Design the sliding catch that holds a 500 g meter on a 35 mm DIN rail. Pushing the meter home must press it aside; a screwdriver draws it down 2.5 mm for release.

Millimetres, y up from the rail's centre, z from the meter's back. The rail's lower lip ends at y −17.5 and is 1 thick, with its front at z 5. The catch slides in a channel 11.6 wide, open to the back, from z 0 to 5. Grooves at its sides, z 2 to 5, widen it to 17, narrowing to 16.6 at their upper ends. Above y −23.5 the channel is 21.6 wide. The case's lower face is at y −43.7; up to y −55 is free below it.

A spring, 3 across and 13 long as fitted, stands on a fixed post at y −36, centred at z 3.4, and pushes upwards with 6 N, or 11 N when drawn. The catch must not come out of the case. 50,000 a year.

It slides dry and has to snap into place, so I mould it in acetal. It is 4.5 mm thick in a 5 mm channel.

The head is 21 mm wide and reaches up to y −15.65, which puts 1.85 mm behind the lip. Drawn 2.5 mm, it clears the lip by 0.65 mm. Its back is a ramp that begins below the lip's edge, so that pushing the meter home moves the catch down. The head meets the end of the wide channel at full travel.

Wings run in the side grooves. Each ends in an arm with 12 mm of free length and a 1 mm barb. The arms bend in by up to 0.8 mm on assembly, then spring out under the case and stop the catch against the spring.

A trough 3.3 mm wide holds the spring, and further pockets core the thick places. The end stands 6.3 mm below the case, with a 6 x 2.4 mm eye for the screwdriver.

CAD program (CadQuery, mm):

```python
"""Rail latch."""

from math import radians, tan
import cadquery as cq

HEIGHT = 88
WALL = 2
DRAFT = 0.5
PLAY = 0.2
SEAM_Z = 40
RAIL_Y, RAIL_Z, RAIL_SLOT = 35.3 / 2, 5, 1.2
LATCH_W, WING_W, HEAD_W, HEAD_Y, TAB_Y = 11, 16.2, 21, -21, -50
LATCH_REACH = 2
RAMP_Z = 3.1
SPRING_D = 3
SPRING_L = 13
SPRING_Y = -36
SPRING_Z = 3.4

back, front, catch = PLAY, RAIL_Z - 0.3, RAIL_Z - RAIL_SLOT
tip, foot = LATCH_REACH - RAIL_Y, (SEAM_Z - RAIL_Z) * tan(radians(DRAFT)) - HEIGHT / 2

latch = (
    cq.Workplane("XY", origin=(0, (HEAD_Y + TAB_Y) / 2, back))
    .rect(LATCH_W, HEAD_Y - TAB_Y)
    .extrude(front - back)
    .edges("|Z")
    .edges("<Y")
    .fillet(1.5)
)

# Ramped head that catches behind the rail's lip
head = (
    cq.Workplane("YZ")
    .polyline([(HEAD_Y, back), (tip - 2.3, back), (tip, RAMP_Z), (tip, catch - 0.3), (tip - 0.6, catch), (HEAD_Y, catch)])
    .close()
    .extrude(HEAD_W / 2, both=True)
)

# Wings, whose barbed arms snap out under the base and stop the latch
root, edge = LATCH_W / 2, WING_W / 2
wing = (
    cq.Workplane("XY", origin=(0, 0, WALL + 2 * PLAY))
    .polyline([(root, HEAD_Y), (root, foot + 12), (edge - 1.3, foot + 12), (edge - 1.3, foot - 3), (edge, foot - 3),
               (edge + 1, foot - 0.6), (edge + 1, foot), (edge, foot), (edge, HEAD_Y)])
    .close()
    .extrude(front - WALL - 2 * PLAY)
)
latch = latch.union(head).union(wing).union(wing.mirror("YZ"))

# Spring trough, coring and screwdriver eye
seat, floor = SPRING_Y + SPRING_L, SPRING_Z - SPRING_D / 2 - 0.1
trough = (
    cq.Workplane("XY", origin=(0, (seat + TAB_Y) / 2, front))
    .rect(SPRING_D + 0.3, seat - TAB_Y)
    .extrude(floor - front)
)
side_coring = (
    cq.Workplane("XY", origin=(0, (seat + foot) / 2, front))
    .pushPoints([(3.5, 0), (-3.5, 0)])
    .rect(1.3, seat - foot)
    .extrude(floor - front, taper=DRAFT)
)
head_coring = (
    cq.Workplane("XY", origin=(0, HEAD_Y + 1.9, catch))
    .rect(HEAD_W - 3, 1.2)
    .extrude(floor - catch, taper=DRAFT)
)
eye = (
    cq.Workplane("XY", origin=(0, TAB_Y + 3.4, front))
    .placeSketch(cq.Sketch().rect(6, 2.4).vertices().fillet(0.6))
    .extrude(back - front, taper=DRAFT)
)

result = latch.cut(trough).cut(side_coring).cut(head_coring).cut(eye)
```
